This plate carries one SIM card, 85.6 x 54 mm, on a lift carriage that turns inside a 152 mm radius. Its front edge must hold back a stack's second card. In mm, x runs back from the mast axis, y sideways.

- Card: x −141.6 to −56.
- Bed above: M2.5 at (−128, ±36.2).
- Stiffeners below, 6 thick, outer faces at y ±40: 10 mm tabs at x −110, −50.
- Guide blocks: x −20 to 55, out to y ±46; M3 at (−4.5, ±36), (39.5, ±36).
- Bushing spacers below, on the same M3: x −11.5 to 46.5, y ±24 to ±46.
- Bushings, 15 across, pass freely at (17.5, ±35); a 19 mm coupling at (0, 0).
- Board below, 60 x 66: M2.5 at x 65.5 and 116.5, y ±28.5.
- Sensors below, M2.5: (−110, 11), (−68, 0), (−40, −10.5), (−40, −29.5).
- Sensors looking up: 5.8 x 10.2 at (−88, 0); 4.4 x 6.1 at (−145.9, 0).

Nose load 2.5 N, 137 from the support, the spacers' front edge. Indoors; 30 yearly.

A flat plate with many holes suits laser cutting, and 6 mm acrylic gives the M2.5 screws more than two diameters of thread.

The front edge is an arc of 148.5 mm radius about the mast. It clears the drum by 3.5 mm as it turns, and its edge holds back the stack's second card.

The width follows what lies on the plate: 80 mm at the nose, 92 mm under the guide blocks and 70 mm over the board.

Unaided, the nose would sag about 0.5 mm under 2.5 N at 137 mm, most of a card's thickness. Four notches, open to the sides, take the stiffeners' tabs.

The bushing holes are 15.8 mm, so that the guide blocks and spacers, and not the tray, locate the bushings. A 21 mm hole clears the coupling. One sensor looks through an 8 x 12 mm window. The other sits in a 6.3 mm wide notch in the lip, where it sees a card that lies across the edge.

The model, in build123d:

```python
"""Tray. Carries the card. Its round lip holds the stack's second card back, and a notch in the lip takes the lip sensor."""

from build123d import *

SHEET = 6
TAB = 10
PLAY = 0.2
M3_CLEAR = 3.4
TAP_D = 2.5
COUPLING_D = 19
FORK_BOLTS = 19
LIFT_FORK = (-40, -20)
ROD_X = 17.5
ROD_Y = 35
RODS = [(ROD_X, -ROD_Y), (ROD_X, ROD_Y)]
NOSE_R, NOSE_W, TRAY_TAIL, TRAY_W, WAIST_W, WAIST = 148.5, 80, 122, 70, 92, (-22, 57)
BED_SCREWS = [(-128, -36.2), (-128, 36.2)]
KEEL_TABS = (-110, -50)
BUSH_D = 15
BUSH_CLEAR = BUSH_D + 0.8  # guides and spacers hold the bushings; only screws fix them, and these are tightened on the rods
STACK_SCREW_X, STACK_SCREW_Y = 22, 36
STACK_SCREWS = [(ROD_X + x * STACK_SCREW_X, y * STACK_SCREW_Y) for x in (-1, 1) for y in (-1, 1)]
STACK_SENSOR, CARD_SENSOR_X, SENSOR_EYE = (-110, 11), -68, -20
LIP_SENSOR, LIP_SETBACK = (4.4, 6.1, 4.65), 0.4  # QRD1114: flush with the tray's underside, its face lies 1.35 under the card
LIP_SENSOR_X = LIP_SETBACK + LIP_SENSOR[0] / 2 - NOSE_R
CARRIAGE_BOARD_X = 91
CARRIAGE_BOARD_SCREWS = [(x, y) for x in (-25.5, 25.5) for y in (-28.5, 28.5)]
SIDES = (-1, 1)


def shifted(points, x, y=0):
    return [(px + x, py + y) for px, py in points]


def fork_screws(x, y):
    return [(x, y + s * FORK_BOLTS / 2) for s in SIDES]


UNDER_TRAY_SCREWS = shifted(CARRIAGE_BOARD_SCREWS, CARRIAGE_BOARD_X) + [STACK_SENSOR, (CARD_SENSOR_X, 0)]
TRAY_TAPS = UNDER_TRAY_SCREWS + fork_screws(*LIFT_FORK) + BED_SCREWS


def cut_rectangles(points, width, height):
    with Locations(*points):
        Rectangle(width, height, mode=Mode.SUBTRACT)


def cut_circles(points, diameter):
    with Locations(*points):
        Circle(diameter / 2, mode=Mode.SUBTRACT)


def span(x0, x1, y0, y1):
    """Corners of a rectangle between two x and two y."""
    return (x0, y0), (x1, y0), (x1, y1), (x0, y1)


with BuildPart() as tray:
    with BuildSketch() as outline:
        Polygon(*span(-NOSE_R - 1, WAIST[0], -NOSE_W / 2, NOSE_W / 2), align=None)
        Polygon(*span(*WAIST, -WAIST_W / 2, WAIST_W / 2), align=None)
        Polygon(*span(WAIST[1], TRAY_TAIL, -TRAY_W / 2, TRAY_W / 2), align=None)
        Circle(NOSE_R, mode=Mode.INTERSECT)
        fillet(outline.vertices(), 2.5)
        cut_rectangles([(x, s * NOSE_W / 2) for x in KEEL_TABS for s in SIDES], TAB + PLAY, 2 * SHEET)
        cut_circles([(0, 0)], COUPLING_D + 2)
        cut_rectangles([(CARD_SENSOR_X + SENSOR_EYE, 0)], 8, 12)
        cut_rectangles([(LIP_SENSOR_X - LIP_SENSOR[0] / 2, 0)], 2 * LIP_SENSOR[0], LIP_SENSOR[1] + PLAY)
        cut_circles(RODS, BUSH_CLEAR)
        cut_circles(STACK_SCREWS, M3_CLEAR)
        cut_circles(TRAY_TAPS, TAP_D)
    extrude(amount=SHEET)

result = tray.part
```
